- Catches an actuator's ball nut if the control lets it run past the inner end of its stroke.
- Datum: the front face of the bearing block behind it, which has a round recess, 50 mm across and 5 mm deep. A barb just inside its rim narrows it to 48.8 mm.
- The nut's flange, 80 mm across, normally stops 23 mm from the datum and may be touched from 18 mm on.
- Six screw heads stand on that flange, 13 mm across and 8 mm high, on a 65 mm circle. They must never hit the block.
- A 32 mm screw turns through the middle; the barrel's bore is 90 mm.
- Energy to absorb: 31 J, at up to 333 mm/s. Light grease.
- One per actuator, 500 a year.

The screw heads would reach the block after 10 mm, so 31 J must be taken up in less. Polyurethane does that in little space and stands grease. For 500 a year it is turned from tube.

The nose is 50 mm across and fits between the heads, whose inner edges lie on a 52 mm circle. It stands 18 mm off the block and so meets the flange first. The 36 mm bore leaves 2 mm round the screw. The foot fills the recess, 5 mm deep, whose rim grips it.

A plain ring this slim could buckle, so a collar of 76 mm, 9 mm thick, lies on the block around it. The heads land on this collar 1 mm after the nose is touched, and a hard stop is then shared by both. I estimate 4 mm of squash and 19 kN; a test has to confirm it.

The part in FreeCAD (millimetres):

```python
"""Rear bumper. z = 0 is the tip of its nose, and z runs toward the bearing block, whose front face is at z = 18."""

import FreeCAD as App
import Part
from FreeCAD import Vector

NUT_M = 8
REAR_BUMPER_D, REAR_BUMPER_WALL, REAR_BUMPER_SUNK, REAR_BUMPER_TRAVEL = 50, 7, 5, 10
REAR_BUMPER_L = REAR_BUMPER_SUNK + REAR_BUMPER_TRAVEL + NUT_M  # it reaches in between the nut screws' heads
REAR_COLLAR_D, REAR_COLLAR_T = 76, 9  # the bumper's collar keeps it from buckling, and takes those heads in a hard stop
REAR_COLLAR_Z = REAR_BUMPER_L - REAR_BUMPER_SUNK - REAR_COLLAR_T
REAR_BUMPER_BORE = REAR_BUMPER_D - 2 * REAR_BUMPER_WALL
REAR_BUMPER_NOSE = [(REAR_BUMPER_D, 0), (REAR_BUMPER_D, REAR_COLLAR_Z), (REAR_COLLAR_D, REAR_COLLAR_Z)]
REAR_BUMPER_FOOT = [(REAR_COLLAR_D, REAR_COLLAR_Z + REAR_COLLAR_T), (REAR_BUMPER_D, REAR_COLLAR_Z + REAR_COLLAR_T),
                    (REAR_BUMPER_D, REAR_BUMPER_L)]


def half_section(outline):
    """The face that is revolved about z."""
    points = [Vector(d / 2, 0, z) for d, z in outline]
    return Part.Face(Part.makePolygon(points + points[:1]))


bumper = half_section(
    [(REAR_BUMPER_BORE, 0), *REAR_BUMPER_NOSE, *REAR_BUMPER_FOOT, (REAR_BUMPER_BORE, REAR_BUMPER_L)]
).revolve(Vector(0, 0, 0), Vector(0, 0, 1), 360)

result = bumper
Part.show(result)
```
